A benchtop vortex mixer swings its head round a 4 mm circle, and this crank makes that orbit from the motor's rotation, at up to 3,200 rpm. Measured up from the motor's mounting face, the 6 mm shaft ends at 16 mm, with a 0.6 mm chamfer round its end and a flat 2.5 mm from its axis over the last 8 mm; the iron round it ends at 6 mm; the head's ball bearing, of 8 mm bore, runs 2 mm off the shaft's axis between 19 and 24 mm, pulls sideways with up to 110 N and must pass no thrust to the motor. Opposite that offset sits a counterweight, 9 mm high and centred at 13 mm, with a hollow of 10 mm radius and a radial hole for an M4 x 12 screw whose head seats 17 mm from the axis; the air is damp, and we need 10,000 a year.

The crank has to carry 110 N sideways and nothing lengthways. So its pin is 7.99 mm across and slides in the 8 mm bearing, and its 7 mm length passes the bearing by 1 mm at each end. At the pin's root, 110 N × 3.5 mm / 50 mm³ gives about 8 MPa, which free-cutting steel bears easily. Hub and pin are turned from one bar, the pin in off-centre jaws, and the part is blackened.

The hub is 20 mm across, to fill the counterweight's hollow, and 11 mm high, which leaves 1 mm to the iron and 1 mm to the bearing. Its blind bore is 9 mm deep and bottoms on the shaft's end, so the height needs no setting.

One M4 thread runs across the hub. On the pin's side a set screw presses on the shaft's flat; from the other side the counterweight's screw stops 2 mm short of the shaft.

CAD program (CadQuery, mm):

```python
"""Eccentric."""

import cadquery as cq

THROW = 2  # half the orbit
HUB_D = 20
HUB_H = 11
HUB_BORE = 9
CROSS_Z = 6
PIN_L = 7
LEAD_IN = 0.4
SHAFT_D = 6
HEAD_BEARING = (8, 16)
PIN_PLAY = 0.01


def make_eccentric():
    """Hub on the motor's shaft. The crank pin slides in its bearing, so that no thrust reaches the motor.
    z = 0 is the hub's underside, 7 mm above the motor's mounting face."""
    r = SHAFT_D / 2
    pin = (
        cq.Workplane("XY", origin=(0, THROW, HUB_H))
        .circle((HEAD_BEARING[0] - PIN_PLAY) / 2)
        .extrude(PIN_L)
    )
    # Drilled flat, and reamed for the 6 mm shaft
    bore = (
        cq.Workplane("XZ")
        .polyline([
            (0, 0),
            (r + LEAD_IN, 0),
            (r, LEAD_IN),
            (r, HUB_BORE - 0.5),
            (r - 0.1, HUB_BORE - 0.5),
            (r - 0.1, HUB_BORE),
            (0, HUB_BORE),
        ])
        .close()
        .revolve(360, (0, 0, 0), (0, 1, 0))
    )
    cross = cq.Workplane("XZ", origin=(0, 0, CROSS_Z)).circle(4 / 2).extrude(HUB_D, both=True)
    return (
        cq.Workplane("XY")
        .circle(HUB_D / 2)
        .extrude(HUB_H)
        .union(pin)
        .edges("<Z or >Z")
        .chamfer(LEAD_IN)
        .cut(bore)
        .cut(cross)
    )


result = make_eccentric()
```
